This part holds the outer ring of a servo motor's front bearing (6206, 62 mm outside) in the front shield. Datum is the ring's rear face, with distances rearward.

The shield's hub round the ring, 71 mm across, and three bosses end at -1.0 mm, so the ring stands 1.0 mm proud of them. Each boss has a 4.5 mm through hole on an 88 mm circle, at 30°, 150° and 270°. M4 x 30 screws come through from the front, and their tips reach 4.5 mm.

You may touch the ring only outside 54 mm diameter. A 37 mm shaft collar turns inside. The frame's bore is 116 mm, and the winding's resin begins at 6.0 mm; keep at least 1 mm off it.

The shaft pushes rearward with up to 340 N. The ring's width may be 0.12 mm under size, and it must still be clamped. Dry, warm interior. 10,000 a year.

With 6.0 mm to the winding there is no room for screw heads, so the plate itself is tapped M4 through its full 5.5 mm. It then ends at 4.7 mm, 1.3 mm clear of the resin, and the screw tips stay inside it.

A recess of 62.1 mm, 0.8 mm deep, centres the plate on the ring only roughly: it meets the ring's corner, which is rounded by at least 1 mm, so 0.2 mm of play or more is left on each side. The screws have 0.25 mm in their holes. The ring stands 1.0 mm proud, so 0.2 mm stays open at the bosses. The screws spring that gap toward closed, and a ring 0.12 mm narrow is still clamped.

A bore of 54 mm would lie right at the limit, and a plate 0.25 mm off centre would overstep it by that much on one side. So the bore is 55 mm, and such a plate still keeps 0.25 mm clear. The outside is 97 mm, leaving 2.5 mm beyond the threads. The shaft's push is light, 113 N a screw. Closing the 0.2 mm gap takes more: reckoned as a ring that tilts over the bearing's edge, 14 mm inside the screws, the plate needs about 1.1 kN a screw and sees about 100 MPa at its bore. Die-cast A380 yields at about 160 MPa, so it will do. It is cast with 2° of draft outside and 4° in the bore; then the face, recess and bore are turned, and the holes drilled and tapped.

The part in CadQuery (millimetres):

```python
"""Bearing retainer. Z runs forward from its front face, which lies 0.8 mm ahead of the bearing ring's rear face; FRONT_BEARING_X and HUB_X count from the motor's mounting face."""

import math
import cadquery as cq

FRONT_BEARING_X, FRONT_BEARING = -9, (30, 62, 16)  # 6206


def polar(radius, angle):
    return radius * math.cos(math.radians(angle)), radius * math.sin(math.radians(angle))


def circle_of(radius, angles):
    return [polar(radius, angle) for angle in angles]


def lean(height, draft):
    return height * math.tan(math.radians(draft))


HUB_X = -24
RETAINER_SCREW_R, RETAINER_ANGLES = 44, (30, 150, 270)
RETAINER_HOLES = circle_of(RETAINER_SCREW_R, RETAINER_ANGLES)
RETAINER_D, RETAINER_BORE, RETAINER_T = 97, 55, 5.5  # the bore stays outside 54 even when the plate sits 0.25 off centre
RETAINER_NIP = 0.2  # the screws spring it down onto its bosses, so that it clamps a bearing of any width


def turned(*points):
    """A solid revolved about Z, through (radius, height) corners."""
    return cq.Workplane("XZ").polyline(points).close().revolve(360, (0, 0, 0), (0, 1, 0))


def post(diameter, low, high, draft):
    """A round boss or core pin, of that diameter at its free end (high), that widens toward its foot."""
    foot = diameter / 2 + lean(abs(high - low), draft)
    return turned((0, low), (foot, low), (diameter / 2, high), (0, high))


RETAINER_X = HUB_X - RETAINER_NIP
RETAINER_STEP = RETAINER_X - (FRONT_BEARING_X - FRONT_BEARING[2])  # the outer ring reaches this far into the retainer, and roughly centres it
RETAINER_RECESS = [(FRONT_BEARING[1] / 2 + 0.35, 0), (FRONT_BEARING[1] / 2 + 0.05, -0.3), (FRONT_BEARING[1] / 2 + 0.05, -RETAINER_STEP), (RETAINER_BORE / 2, -RETAINER_STEP), (RETAINER_BORE / 2, -RETAINER_T + 1.5)]

core = post(RETAINER_BORE + 0.2, -RETAINER_T, -3, 4).faces(">Z").edges().fillet(0.8)
recess = turned((0, 0), *RETAINER_RECESS, (0, RETAINER_RECESS[-1][1]))

result = (
    post(RETAINER_D, 0, -RETAINER_T, 2)
    .cut(core)
    .cut(recess)
    .faces(">Z").workplane(origin=(0, 0, 0))
    .pushPoints(RETAINER_HOLES)
    .hole(4)  # M4
)
```
